The camera of a small drone looks out through a thin glass disc in a black plastic front plate. We want a trim piece that holds the glass in the plate and saves it from scratches when the camera is laid face down.

Take the plate's front face as zero.

- Plate: 1.1 mm thick, with a round hole of 10.76 mm.
- Glass: 9.6 mm across, 0.5 mm thick, front flush with zero.
- Lens behind: 9.2 mm across, its front 1.3 mm below zero. It turns 30° each way about the same axis and must touch nothing.

There is no load beyond handling. The piece is in full view, outdoors, in sun and dust. Yearly need: 60,000.

Between the glass and the plate's hole there is only about 0.6 mm all round. A turned ring of aluminium 6061-T6 fills that with a 0.5 mm wall and stays round. It is cut from tube in one chucking, with the visible face first.

The body is 10.7 mm across and enters the plate by 0.8 mm, which leaves 0.5 mm to the turning lens. A lip of 11.2 mm covers the edge of the hole by 0.22 mm all round and sets the depth. The body is a loose fit, with 0.03 mm all round, so the ring is glued into the plate.

The 9.7 mm bore runs straight through, and the glass is bonded in it by its edge. A shelf would take away from the opening. The lip stands 0.3 mm proud of the glass, so on a flat table the metal touches first.

The model, in CadQuery:

```python
"""Lens ring."""

import cadquery as cq

LENS_RING_D, LENS_RING_SEAT, LENS_RING_BORE, LENS_RING_LIP, LENS_RING_LONG = 11.2, 10.7, 9.7, 0.3, 1.1


def turned(profile):
    """A piece turned about z from its (radius, z) outline."""
    return cq.Workplane("XZ").polyline(profile).close().revolve(360, (0, 0), (0, 1))


bore, seat, r, under = LENS_RING_BORE / 2, LENS_RING_SEAT / 2, LENS_RING_D / 2, LENS_RING_LIP - LENS_RING_LONG

result = turned([(bore, under), (seat, under), (seat, 0), (r, 0), (r, LENS_RING_LIP), (bore, LENS_RING_LIP)])
```
